- Purpose: the fixed work surface beside a laser marker's bed, where a customer's jig stays mounted.
- Jigs bolt on with M6 screws, on a grid of 20 across × 25 along.
- Ends: it rests on two blocks, 810 mm between centres, each 124 wide and 36 long, with M6 threads 45 mm each side of the middle.
- Underneath: two bars on edge, 8 × 28, run between the blocks 58 mm each side of the middle. M4 screws come up through them at −325, −100, 125 and 350 mm from mid-length.
- The laser marks from 23 to 133 mm behind the front block's centre.
- A moving machine foot passes 4 mm above the rear part of the top face, from 455 mm behind the front block's centre to the rear end.
- Load: 300 N in the marked zone. Dust and metal chips.
- 150 a year.

A flat plate with many threads calls for 6061, drilled and tapped, then milled to its outline and anodised against wear.

It is 124 wide and 846 long, to cover both blocks. Six columns and 15 rows give 90 M6 threads. The first row stands 98 mm from the front edge, the last row 430 mm behind the front block's centre. The plate has room for 14 more rows to the rear, but they would lie in the foot's path: it would strike any jig or screw head there that stands over 4 mm high. Jigs must also end ahead of the foot's path, which begins at 455 mm.

I make it 8 mm thick, so each M6 thread has eight turns. Alone, such a plate would sag about 9 mm under 300 N at mid-span. The two bars do most of the carrying: with them, the same load in the marked zone sags about 0.2 mm. The plate therefore needs no more thickness, only M4 threads over the bars.

The four end screws are countersunk. With a foot passing 4 mm above, no head may stand proud, and a flush top is easy to wipe clean.

The model, in CadQuery:

```python
"""Fixture strip. The origin is the middle of its underside; y runs to the rear, so the front block's centre is at y = -405."""

import cadquery as cq


def pm(size, middle=0):
    return middle - size, middle + size


def grid(us, vs):
    return [(u, v) for u in us for v in vs]


def row(count, pitch, middle=0):
    return [middle + (k - (count - 1) / 2) * pitch for k in range(count)]


CLEAR = {3: 3.4, 4: 4.5, 5: 5.5, 6: 6.6, 8: 9, 12: 13}
CROSS_Y = (180, 990)
STRIP_W = 124
STRIP_T = 8
STRIP_BLOCK_T = 36
STRIP_SCREW_X = pm(45)
STRIP_SPAN = CROSS_Y[1] - CROSS_Y[0]
STRIP_HOLES = grid(row(6, 20), row(15, 25, -150))  # all ahead of the moving foot's path, which begins at y = 50
BEARER_T = 8
BEARER_SCREWS = row(4, 225, 12.5)
BEARER_X = pm((STRIP_W - BEARER_T) / 2)

result = (
    cq.Workplane("XY")
    .box(STRIP_W, STRIP_SPAN + STRIP_BLOCK_T, STRIP_T, centered=(True, True, False))
    .edges("|Z")
    .fillet(2)
    .faces(">Z")
    .workplane(origin=(0, 0, 0))
    .pushPoints(STRIP_HOLES)
    .hole(6)  # M6
    .pushPoints(grid(STRIP_SCREW_X, pm(STRIP_SPAN / 2)))
    .cskHole(CLEAR[6], 2.24 * 6, 90)
    .pushPoints(grid(BEARER_X, BEARER_SCREWS))
    .hole(4)
)
```
